- Fixed base of a small SCARA arm: it holds the shoulder drive and takes in the leads. 60 a year.
- Datum: shoulder axis, z = 0 on the mounting face, x forwards.
- Shoulder drive, lowered in from above: flange 93 mm, seated at z 156.5 on eight M5 screws and, in front, a 4 mm pin, on an 82 circle. Its 60 mm square motor hangs to z 52.
- The arm turns above, its underside at z 202.
- Mounting: M8 threads at x 35 and -125, y ±60; 6 mm dowels at x 15, y ±60.
- Rear connector plate at x -139: M4 screws at y ±43, z 20, 102 and 184. Its plugs and a bracket reach inside and must slide out backwards.
- On top: M32 conduit fitting at x -112, M8 stop screw at x -82.
- Name plate on one side, four M3 screws.
- Loads: 38 N m tilt, 56 N m twist.

This is a tall hollow box with one precise seat. Milled from solid, it would start as a 16 kg block. Sand casting in A356 gives the hollow at once, and only the foot, rear, top, seats and screw holes are machined.

One core forms the motor room and the lead room behind it. Both are open below, and a 72 × 166 mm window opens the rear for the connector plate's plugs. The mould parts along the middle, and the front leans back 1.2° for draft.

The box is 104 mm wide with 4.5 mm side walls. Around the 93 mm bore 5.5 mm remain. A 12 mm floor under the drive takes the M5 threads. The top ends at 200, 2 mm below the arm.

The foot widens to 140 mm and is 12 thick. One dowel fits a 6 mm hole. The other fits an 8 × 6.02 slot that points at it, so the dowels' spacing need not be exact.

The part in FreeCAD (millimetres):

```python
"""Base."""

import math
import FreeCAD as App
import Part
from FreeCAD import Vector

UP = Vector(0, 0, 1)
DOWN = Vector(0, 0, -1)
LEFT = Vector(-1, 0, 0)
RIGHT = Vector(1, 0, 0)
FRONT = Vector(0, -1, 0)
LEAD_IN = 0.5
CLEAR = {3: 3.4, 4: 4.5, 5: 5.5, 6: 6.6, 8: 9}
BASE_REAR, BASE_FRONT, BASE_HALF, BASE_H, BASE_WALL = -139, 73, 52, 200, 4.5
FOOT_HALF, FOOT_T, FOOT_Y, FOOT_X, DOWEL_X = 70, 12, 60, (35, -85, -125), 15  # 120 mm square, and two holes more
DOWEL_SLOT = (8, 6.02)  # one dowel locates the foot in a 6 H7 hole; the other only clocks it, in a slot that points at the first
BASE_WINDOW = (72, 14, 180)
BASE_DECK = 188
CONDUIT_X = -112
J1_STOP_X = -82
NAME_PLATE, NAME_PLATE_AT = (66, 38), (-94, 166)
ARM_Z0 = 202
SPIGOT = 2.5
NECK = 21
FLANGE_T = 7
REDUCER = {20: dict(body=72, flange=93, pcd=82, n=8, m=5, spline=70, width=7.5, teeth=50.8, out=54, out_pcd=36, out_n=8, out_m=6, adapter=20, motor=200, clock=0, pin=0, sink=6, hold=20),
           17: dict(body=63, flange=79, pcd=71, n=6, m=4, spline=60, width=6.5, teeth=43.2, out=46, out_pcd=30, out_n=6, out_m=5, adapter=19, motor=100, clock=90, pin=60, sink=0, hold=25)}
CLOCK_HOLE = 4.2
J1_OUT_Z = ARM_Z0 + SPIGOT
J1_SEAT_Z = J1_OUT_Z - NECK - FLANGE_T - REDUCER[20]["adapter"]


def grid(xs, ys, zs):
    xs, ys, zs = (v if isinstance(v, (tuple, list)) else (v,) for v in (xs, ys, zs))
    return [Vector(x, y, z) for x in xs for y in ys for z in zs]


def ring(pcd, n, z, start=0):
    angles = [math.radians(start + 360 * k / n) for k in range(n)]
    return [Vector(pcd / 2 * math.cos(a), pcd / 2 * math.sin(a), z) for a in angles]


def both(v):
    return (-v, v)


DOWELS = grid(DOWEL_X, both(FOOT_Y), 0)
REAR_HOLES = grid(BASE_REAR, both(43), (20, 102, 184))
NAME_HOLES = [Vector(NAME_PLATE_AT[0] + x, -BASE_HALF, NAME_PLATE_AT[1] + z)
              for x in both(NAME_PLATE[0] / 2 - 5) for z in both(NAME_PLATE[1] / 2 - 5)]


def rounded(shape, r, way):
    """The straight-edged shape with its edges along way rounded by r."""
    return shape.makeFillet(r, [e for e in shape.Edges if abs(e.tangentAt(e.FirstParameter).dot(way)) > 0.999])


def block(x0, x1, y0, y1, z0, z1, r, way=UP):
    """A box between those faces, its edges along way rounded by r."""
    return rounded(Part.makeBox(x1 - x0, y1 - y0, z1 - z0, Vector(x0, y0, z0)), r, way)


def holes(points, d, depth, way=UP):
    """Bores that open towards way."""
    return [Part.makeCylinder(d / 2, depth, p, way * -1) for p in points]


def seats(points, d, depth, way=UP):
    """A fitting bore with its lead-in."""
    lead_ins = [Part.makeCone(d / 2 + LEAD_IN, d / 2, LEAD_IN, p, way * -1) for p in points]
    return holes(points, d, depth, way) + lead_ins


def slot_outline(p, length, width, z):
    """A slot along y."""
    r = width / 2
    s = length / 2 - r

    def at(x, y):
        return Vector(p.x + x, p.y + y, z)

    return Part.Wire([
        Part.Arc(at(r, s), at(0, s + r), at(-r, s)).toShape(),
        Part.LineSegment(at(-r, s), at(-r, -s)).toShape(),
        Part.Arc(at(-r, -s), at(0, -s - r), at(r, -s)).toShape(),
        Part.LineSegment(at(r, -s), at(r, s)).toShape(),
    ])


def slotted_seat(p, length, width, depth):
    """A fitting slot with its lead-in."""
    slot = Part.Face(slot_outline(p, length, width, p.z)).extrude(UP * depth)
    mouth = Part.makeLoft([
        slot_outline(p, length + 2 * LEAD_IN, width + 2 * LEAD_IN, p.z),
        slot_outline(p, length, width, p.z + LEAD_IN),
    ], True, True)
    return [slot, mouth]


def prism(points, way):
    return Part.Face(Part.makePolygon(points + points[:1])).extrude(way)


def reducer_bolts(frame, z=0):
    return ring(REDUCER[frame]["pcd"], REDUCER[frame]["n"], z, 180 / REDUCER[frame]["n"])


def clock_pin(frame, z=0):
    """The pin that lines the drive's bolt holes up with those of its seat."""
    return ring(REDUCER[frame]["pcd"], 1, z, REDUCER[frame]["pin"])


def base_plan(half, height):
    """The front leans back from the parting plane y = 0 by its draft."""
    front = BASE_FRONT - half * math.tan(math.radians(1.2))
    points = [(BASE_REAR, -half), (front, -half), (BASE_FRONT, 0), (front, half), (BASE_REAR, half)]
    plan = prism([Vector(x, y, 0) for x, y in points], UP * height)
    corners = [e for e in plan.Edges
               if e.BoundBox.ZLength > height / 2 and e.CenterOfMass.x > 0 and abs(e.CenterOfMass.y) > 1]
    return plan.makeFillet(5, corners)


def base_room(low=0):
    """What the core leaves free: the motor room under the reducer's well, and the harness room behind it."""
    half, well = BASE_HALF - BASE_WALL, J1_SEAT_Z - 12
    side = [(BASE_REAR + 10, low - 10), (BASE_FRONT - 6, low - 10), (BASE_FRONT - 6, well), (-54, well), (-54, BASE_DECK), (BASE_REAR + 10, BASE_DECK)]
    room = rounded(prism([Vector(x, half, z) for x, z in side], FRONT * (2 * half)), 5, FRONT)
    room = room.makeFillet(3, [e for e in room.Edges if abs(abs(e.CenterOfMass.y) - half) < 0.01])
    width, z0, z1 = BASE_WINDOW
    return room.multiFuse([
        block(-32, 32, -32, 32, well - 1, J1_SEAT_Z + 3, 10),
        block(-42, -20, -10, 10, well - 1, J1_SEAT_Z + 3, 4),
        block(BASE_REAR - 3, BASE_REAR + 13, -width / 2, width / 2, z0, z1, 6, RIGHT),
    ]).removeSplitter()


base = base_plan(BASE_HALF, BASE_H).fuse(base_plan(FOOT_HALF, FOOT_T)).removeSplitter()
base = base.cut(base_room())

cuts = seats(grid(0, 0, BASE_H), REDUCER[20]["flange"], BASE_H - J1_SEAT_Z)
cuts += holes(reducer_bolts(20, J1_SEAT_Z), 5, 12)
cuts += holes(clock_pin(20, J1_SEAT_Z), CLOCK_HOLE, 12)
cuts += holes(grid(CONDUIT_X, 0, BASE_H), 32, BASE_H - BASE_DECK + 5)
cuts += holes(grid(J1_STOP_X, 0, BASE_H), 8, BASE_H - BASE_DECK)
cuts += holes(grid(FOOT_X, both(FOOT_Y), FOOT_T), CLEAR[8], FOOT_T)
cuts += seats(DOWELS[:1], 6, FOOT_T, DOWN)
cuts += slotted_seat(DOWELS[1], *DOWEL_SLOT, FOOT_T)
cuts += holes(REAR_HOLES, 4, 14, LEFT)
cuts += holes(NAME_HOLES, 3, BASE_WALL, FRONT)
for tool in cuts:
    base = base.cut(tool)

result = base.removeSplitter()
Part.show(result)
```
